- Fixed base of a sensor head that pans 90° each way on a small robot. The servo hangs shaft down and turns with the head, so this part must hold its output still.
- Origin: pan axis, at the tops of four M3 posts at (±13.5, −11.5) and (±13.5, 19.5) mm.
- Servo horn: a cross 16 mm over its arms, which are 4 mm wide and 1.5 mm thick, round a hub 7.2 mm across. It has four screw holes at radius 5.4 mm, for 1.4 x 4 mm screws with 0.9 mm heads.
- Above the horn's lower face, a boss on the turning servo starts at 4.2 mm and sweeps a radius of 8.6 mm. The servo's case starts at 8.2 mm; it is 12.2 mm wide, centred on the axis, and reaches 6.1 mm from the axis at one end and 16.7 mm at the other. The head's frames, on both sides of the case, start at 10.8 mm.
- An M2 screw with a 4 mm head goes into the shaft from below.
- Torque up to 0.13 N m; the head weighs 26 g.
- Loose leads from 1.1 mm thick hang nearby and must not be drawn in.
- 20,000 a year.

The torque should go through shape, not through four tiny screws. The horn therefore lies in a cross-shaped pocket 1.2 mm deep, with 0.1 mm of play at the arms' sides. At 130 N mm each arm presses with about 130 / (4 × 5.8) = 5.6 N on some 5 mm², or 1 MPa. The screws only keep the horn down.

The pocket's floor is 3.9 mm up. That leaves a 2.1 mm recess underneath for the screw heads and 1.8 mm of plastic between. A 4.8 mm hole lets the centre screw and its driver through.

A collar 20.6 mm across surrounds the joint. Its inside radius of 9 mm clears the sweeping boss by 0.4 mm. It ends 0.9 mm below the servo's case, a gap too small for a 1.1 mm lead.

The case does not cover the whole collar, though. Beside it the collar's mouth is open by 9 − 6.1 = 2.9 mm, and the frames pass 3.5 mm above the rim, so the collar alone would let a lead in, to be caught by the boss. A higher collar would foul the case as it turns. The head's designer is therefore asked for a disc of 0.3 mm polyester film, 21 mm across and cut out for the boss, glued to the underside of the servo's case before the head goes onto the foot. The disc covers the rim, turns 0.9 − 0.3 = 0.6 mm above it and closes the mouth to a 1.1 mm lead. The foot depends on it to keep leads out. As drawn the servo has no disc, and a lead can get in and be caught by the boss, so the disc must be settled before this is made.

The plate is 33 x 37 x 2.7 mm and reaches all four posts. Everything draws up or down, so one simple two-part mould in ABS makes it.

The model, in FreeCAD:

```python
"""Head foot."""

import math

import FreeCAD as App
import Part
from FreeCAD import Vector

SIDES = (1, -1)  # left, right
DRAFT = 0.6  # degrees, on moulded walls
ROOT_R = 0.5
M3_HOLE = 3.2
FOOT_SIZE, FOOT_T, FOOT_Y, FOOT_PITCH = (33, 37), 2.7, 4, (27, 31)
COLLAR_D, COLLAR_WALL, COLLAR_TOP = 20.6, 1.3, 11.2  # needs a film disc under the servo's case, 0.6 above the rim, to keep leads out
HORN_SEAT_Z, HORN_POCKET, FOOT_RECESS_D, FOOT_RECESS_H = 3.9, 1.2, 14.6, 2.1
FOOT_HOLES = [(s * FOOT_PITCH[0] / 2, FOOT_Y + e * FOOT_PITCH[1] / 2) for e in (-1, 1) for s in SIDES]
HORN_SPAN = 16
HORN_ARM = 4
HORN_HUB_D = 7.2
HORN_SCREW_R = 5.4
HORN_SCREW_D = 1.4


def rounded_rectangle(length, width, radius, centre):
    """A closed wire, parallel to XY."""
    x, y = length / 2 - radius, width / 2 - radius
    corners = [(x, y, 0), (-x, y, 90), (-x, -y, 180), (x, -y, 270)]
    arcs = [
        Part.makeCircle(radius, centre + Vector(cx, cy, 0), Vector(0, 0, 1), angle, angle + 90)
        for cx, cy, angle in corners
    ]
    edges = []
    for i, arc in enumerate(arcs):
        following = arcs[(i + 1) % 4]
        start = arc.valueAt(arc.LastParameter)
        end = following.valueAt(following.FirstParameter)
        edges += [arc, Part.makeLine(start, end)]
    return Part.Wire(edges)


def horn_outline(z, play=0.0, end_play=0.0):
    """The faces of the hub and the two arms, which overlap."""
    centre = Vector(0, 0, z)
    span, arm = HORN_SPAN + 2 * end_play, HORN_ARM + 2 * play
    hub = Part.Wire([Part.makeCircle(HORN_HUB_D / 2 + play, centre)])
    arms = [rounded_rectangle(*size, 1, centre) for size in ((span, arm), (arm, span))]
    return [Part.Face(wire) for wire in [hub] + arms]


def foot_recess():
    """The room under the horn's seat, for the heads of its screws."""
    return Part.makeCone(FOOT_RECESS_D / 2 + 0.6, FOOT_RECESS_D / 2, FOOT_RECESS_H)


def hole(x, y, radius):
    return Part.makeCylinder(radius, COLLAR_TOP + 2, Vector(x, y, -1))


floor = HORN_SEAT_Z + HORN_POCKET
inset = FOOT_T * math.tan(math.radians(1))
foot = Part.makeLoft(
    [
        rounded_rectangle(*FOOT_SIZE, 2.5, Vector(0, FOOT_Y, 0)),
        rounded_rectangle(FOOT_SIZE[0] - 2 * inset, FOOT_SIZE[1] - 2 * inset, 2.5 - inset, Vector(0, FOOT_Y, FOOT_T)),
    ],
    True,
    True,
)
foot = foot.makeFillet(0.3, [e for e in foot.Edges if e.CenterOfMass.z > FOOT_T - 0.01])

slope = math.tan(math.radians(DRAFT))
collar_h = COLLAR_TOP - FOOT_T
collar = Part.makeCone(COLLAR_D / 2, COLLAR_D / 2 - collar_h * slope, collar_h, Vector(0, 0, FOOT_T))
bore_r = COLLAR_D / 2 - COLLAR_WALL
bore = Part.makeCone(bore_r, bore_r + COLLAR_TOP * slope, COLLAR_TOP, Vector(0, 0, floor))
foot = foot.fuse(collar).removeSplitter().cut(bore)
roots = [
    e
    for e in foot.Edges
    if e.isClosed() and isinstance(e.Curve, Part.Circle) and e.CenterOfMass.z < floor + 0.1
]
foot = foot.makeFillet(ROOT_R, roots)

hub, *arms = [face.extrude(Vector(0, 0, HORN_POCKET)) for face in horn_outline(HORN_SEAT_Z, 0.1, 0.3)]
foot = foot.cut(hub.fuse(arms).removeSplitter())  # keys the horn
foot = foot.cut(foot_recess())
holes = [hole(0, 0, 2.4)]  # lets the centre screw and its driver through
for x, y in ((1, 0), (0, 1), (-1, 0), (0, -1)):
    holes.append(hole(x * HORN_SCREW_R, y * HORN_SCREW_R, HORN_SCREW_D / 2 + 0.1))
for x, y in FOOT_HOLES:
    holes.append(hole(x, y, M3_HOLE / 2))

result = foot.cut(holes).removeSplitter()
Part.show(result)
```
